100,000 round ears a year are needed for a toy robot's head, two on each. The head's front and rear shells close round the ear and form a hole of 25.8 mm. The hole's edge lies between 48.2 and 50.4 mm from the head's mid-plane, and outside it is a round seat of 28.8 mm. Nothing may stand further out than 60 mm or further in than 43 mm. A fall on the ear puts 300 N on it, straight inward and 11 mm off its axis, and a child may pull it with 90 N.

Since the shells close from two sides, a groove all round the ear holds it both ways with no screw or glue. The neck is 25.5 mm across. The inner flange is 28.5 mm across and 1.4 mm thick, and the groove is 2.5 mm wide for an edge of 2.2.

In a fall the cap's outer part, also 28.5 mm across, bears on the seat round the hole. That ring has pi/4 x (28.5² - 25.8²) = 115 mm2, so 300 N gives 2.6 MPa on average. As the knock comes 11 mm off the axis, little more than the ring's near half bears, and the peak is about 3.3 times as high, 9 MPa. ABS yields at about 40 MPa, so the seat holds, and the neck is spared.

I mould it in white ABS. Two slides form the groove, and the visible cap comes from a plain cavity. A bore of 22.6 mm from inside leaves a 2 mm end wall and about 1.4 mm at the neck, but the visible rim stays 2.9 mm thick. It is filled through the neck, which freezes first, so the rim may sink; I look for that on the first mouldings before the tool is passed. The outer edge is rounded by 2.5 mm. The flange has a small chamfer that guides it into the shells, and its hidden edge takes the gate.

CAD program (CadQuery, mm):

```python
"""Ear cap. Z points outward along the ear's axis, from the flange's inner face, which lies 46.5 mm from the head's mid-plane."""

import math
import cadquery as cq

WALL = 2  # end wall
DRAFT = 1  # degrees, the ear's outside and bore
LEAD_IN = 0.4  # the flange's chamfer
EAR_D = 28.5
EAR_X = 55.2
EAR_ROUND = 2.5
EAR_SEAT_X, EAR_PAD_X, EAR_NECK_D, EAR_BORE, EAR_FLANGE_T, EAR_PLAY = 50.4, 48.2, 25.5, 22.6, 1.4, 0.3  # the shells' edges enter a groove all round the ear
EAR_FLANGE_X = EAR_PAD_X - EAR_PLAY - EAR_FLANGE_T


def slope(degrees):
    return math.tan(math.radians(degrees))


high, seat = EAR_X - EAR_FLANGE_X, EAR_SEAT_X - EAR_FLANGE_X
profile = [
    (EAR_BORE / 2 + (high - WALL) * slope(DRAFT), 0),
    (EAR_D / 2, 0),
    # neck, and flange with its lead-in
    (EAR_D / 2, EAR_FLANGE_T - LEAD_IN),
    (EAR_D / 2 - LEAD_IN, EAR_FLANGE_T),
    (EAR_NECK_D / 2, EAR_FLANGE_T),
    (EAR_NECK_D / 2, seat),
    (EAR_D / 2, seat),
    (EAR_D / 2 - (high - seat) * slope(DRAFT), high),
    (0, high),
    (0, high - WALL),
    (EAR_BORE / 2, high - WALL),
]

result = (
    cq.Workplane("XZ")
    .polyline(profile)
    .close()
    .revolve(360, (0, 0, 0), (0, 1, 0))
    .faces(">Z")
    .edges()
    .fillet(EAR_ROUND)
    .edges(cq.selectors.NearestToPointSelector((0, 0, high - WALL)))  # the bore's end
    .fillet(1)
)
```
